- Lets a spring turn a breaker's catch shaft, so that the catch drops in behind its roller within about 10 ms.
- The shaft's end is 15.94 mm in diameter. A 6 mm cross hole in it lies square to the direction of the lever.
- The cross hole's centre lies 8 mm from the shaft's end, and 18 mm from a shoulder behind it.
- The tension spring pulls square to the lever, on a line 60 mm from the shaft's axis, with 115 to 170 N. Its wire is 2.2 mm, and its end is a closed eye, 15 mm outside.
- The spring must lie in the lever's middle plane, so that it doesn't twist the shaft's bearings.
- Swings a few degrees, 6,000 times.
- Damp cabinet air. 300 a year.

The spring turns the shaft with 170 N x 60 mm = 10 Nm at most, so strength isn't the question; low inertia and a central pull are. A plain arm, laser-cut from 12 mm S355 and zinc-plated, does it. It is 14 mm wide. Where it leaves the hub it bears about 20 MPa.

The hub is a 30 mm disc with a 16 mm bore. A 6 mm spring pin right through it and the shaft fixes the angle as well as the place.

For the spring's closed eye I saw a 3 mm slot into the arm's end, in mid-thickness, and put a 3 mm pin across it. The eye then pulls in the lever's middle plane and can't slip off. The pin lies 4 mm from the edge that the spring leaves by, so the eye clears the steel. The slot ends 9 mm behind the pin, which gives the eye room to swing.

The model, in OpenSCAD:

```openscad
// Catch lever.

$fn = 96;

LATCH_JOURNAL = 16;
PADDLE_W = 14;
PADDLE_T = 12;
PADDLE_END = 7;
PADDLE_CORNER = 2;
PADDLE_PIN = [6, 30];
CATCH_LEVER_L = 60;
HOOK_PIN = [3, 12];
HOOK_IN = 4;
HOOK_SLOT = 3;
PADDLE_FORK = 9;
eps = 0.01;

module panel(wide, high, radius, at = [0, 0]) {
    translate(at)
        offset(r = radius)
            square([wide - 2 * radius, high - 2 * radius], center = true);
}

// Rounds the sharp inside corners of a profile.
module blend(radius) {
    offset(r = -radius) offset(delta = radius) children();
}

module drill(diameter, start, end) {
    translate([0, 0, start - eps])
        cylinder(d = diameter, h = end - start + 2 * eps);
}

// A hole right through the z axis, along angle.
module cross_hole(diameter, z, angle = 0, reach = 60) {
    translate([0, 0, z])
        rotate([0, 90, angle])
            cylinder(d = diameter, h = 2 * reach, center = true);
}

// The hole for a spring's pin, and a saw cut for its eye across the end that points along the angle way.
module spring_fork(pin, way, behind, thick) {
    translate(pin) rotate(way) {
        drill(HOOK_PIN[0], 0, thick);
        translate([-behind, -5 * behind, (thick - HOOK_SLOT) / 2])
            cube([3 * behind, 10 * behind, HOOK_SLOT]);
    }
}

tail = CATCH_LEVER_L;

difference() {
    linear_extrude(PADDLE_T)
        blend(6) {
            panel(tail + PADDLE_END, PADDLE_W, PADDLE_CORNER, [-(tail + PADDLE_END) / 2, 0]);
            circle(d = PADDLE_PIN[1]);
        }
    drill(LATCH_JOURNAL, 0, PADDLE_T);
    spring_fork([-tail, HOOK_IN - PADDLE_W / 2, 0], 180, PADDLE_FORK, PADDLE_T);
    cross_hole(PADDLE_PIN[0], PADDLE_T / 2, 90);
}
```
